Design the front frame of an upright touchscreen on a reception robot; yearly need 500. The datum is the centre of its front face, with y up and depth measured backward.

The display's glass is 314 x 578, with an active area of 303 x 544. A bracket holds the display from behind, and its glass lies 4.4 deep under a foam gasket that is 1.4 thick when squeezed. A rear tray meets the frame at a depth of 14.8. Its outline there is 632 high, 348 wide at the top and 360 at the foot. The tray has eight 4 mm holes at x = ±162, y = ±90 and ±270, in a step 34 deep.

A camera board with two 3.2 mm holes, 48 apart, belongs at y = 300. Its front side lies 12 deep, and its lens is 5.8 across. No screws may show in front. Visitors may pull at an edge with 150 N.

The frame needs a clean face in front and many fixing points behind, so it is injection moulded in ABS with a 3 mm wall. That wall and the squeezed gasket add up to the glass's depth of 4.4.

The window is 290 x 568. Its lip laps the glass by 12 mm at each side and 5 at top and bottom, which gives the gasket a seat. The price is 6.5 mm of picture hidden along each long edge.

Eight bosses reach back to the tray's step, 34 deep, and take M3 brass inserts, so all screws go in from behind. They stand about 1 mm outside the glass and keep it central from side to side. A pull of 150 N at a corner, 46 mm beyond the last screw, loads that screw with about 150 x 226 / 180 = 190 N, so the insert's hold is to be tested.

The sides are 14 deep and flare to the tray's outline. Above the glass, a 6.4 mm hole serves the lens, and two short bosses take tapping screws for the camera board. The front edge is rounded by 2.5 mm.

The model, in FreeCAD:

```python
"""Screen bezel."""

import math
import FreeCAD as App
import Part
from FreeCAD import Vector

SIDES = (1, -1)  # the robot's left is at +x
TAPPING_BOSS = 6
TAPPING_PILOT = 2.3
BEZEL_SIZE, BEZEL_R, BEZEL_DEPTH, WINDOW = (342, 622), 22, 14, (290, 568)  # the lip laps 6.5 over each long edge of the active area
HOUSING_TOP, HOUSING_FOOT, HOUSING_H = 348, 360, 632
SCREEN_WALL = 3
TRAY_STEP = 34
TRAY_SCREWS = [(x, y) for y in (-270, -90, 90, 270) for x in (-162, 162)]
CAMERA_Y = 300
CAMERA_SCREWS = 48
CAMERA_SEAT = 12
UP = Vector(0, 0, 1)


def tan(degrees):
    return math.tan(math.radians(degrees))


def pin(at, way, d, length, draft=1):
    """A moulded boss, or with negative draft a cored hole, d across where it starts."""
    return Part.makeCone(d / 2, d / 2 + length * tan(draft), length, at, way)


def insert_hole(at, way, screw, depth):
    """The seat of a heat-set insert, cored on down its boss."""
    seat = 2 * screw - 1.5
    return Part.makeCylinder(screw / 2 + 0.5, seat, at, way).fuse(pin(at + way * seat, way, screw + 1, depth - seat, -1))


def rounded_outline(points, r, z):
    """A closed wire through the points at height z, its corners rounded to r."""
    points = [Vector(x, y, z) for x, y in points]
    corners = []
    for i, p in enumerate(points):
        back = (points[i - 1] - p).normalize()
        ahead = (points[(i + 1) % len(points)] - p).normalize()
        half = back.getAngle(ahead) / 2
        reach = r / math.tan(half)
        middle = p + (back + ahead).normalize() * (r / math.sin(half) - r)
        corners.append((p + back * reach, middle, p + ahead * reach))
    edges = []
    for i, (start, middle, end) in enumerate(corners):
        edges.append(Part.Arc(start, middle, end).toShape())
        edges.append(Part.LineSegment(end, corners[(i + 1) % len(corners)][0]).toShape())
    return Part.Wire(edges)


def housing_outline(inset, z):
    foot, top, h = HOUSING_FOOT / 2 - inset, HOUSING_TOP / 2 - inset, HOUSING_H / 2 - inset
    return rounded_outline([(-foot, -h), (foot, -h), (top, h), (-top, h)], BEZEL_R + 4 - inset, z)


def plain_outline(size, r, inset, z):
    w, h = size[0] / 2 - inset, size[1] / 2 - inset
    return rounded_outline([(-w, -h), (w, -h), (w, h), (-w, h)], r - inset, z)


def bezel_form(wall):
    return Part.makeLoft([housing_outline(wall, -BEZEL_DEPTH), housing_outline(wall + 0.05, 2.8 - BEZEL_DEPTH), plain_outline(BEZEL_SIZE, BEZEL_R, wall * 0.7, -wall)], True, True)


def make_screen_bezel():
    bezel = bezel_form(0)
    bezel = bezel.makeFillet(2.5, [e for e in bezel.Edges if e.CenterOfMass.z > -0.01])
    bezel = bezel.cut(bezel_form(SCREEN_WALL))

    tray_seats = [Vector(x, y, -TRAY_STEP) for x, y in TRAY_SCREWS]
    bezel = bezel.fuse([pin(at, UP, 7, TRAY_STEP - 2) for at in tray_seats])
    bezel = bezel.cut([insert_hole(at, UP, 3, TRAY_STEP - SCREEN_WALL) for at in tray_seats])

    camera_seats = [Vector(s * CAMERA_SCREWS / 2, CAMERA_Y, -CAMERA_SEAT) for s in SIDES]
    bezel = bezel.fuse([pin(at, UP, TAPPING_BOSS, CAMERA_SEAT - 2) for at in camera_seats])
    bezel = bezel.cut([pin(at, UP, TAPPING_PILOT, CAMERA_SEAT - SCREEN_WALL, -1) for at in camera_seats])

    window = Part.makeLoft([plain_outline(WINDOW, 2, 0, 0), plain_outline(WINDOW, 2, SCREEN_WALL * tan(2), -SCREEN_WALL)], True, True)
    camera_hole = pin(Vector(0, CAMERA_Y, 0), Vector(0, 0, -1), 2 * 3.2, SCREEN_WALL, -2)
    return bezel.cut([window, camera_hole]).removeSplitter()


result = make_screen_bezel()
Part.show(result)
```
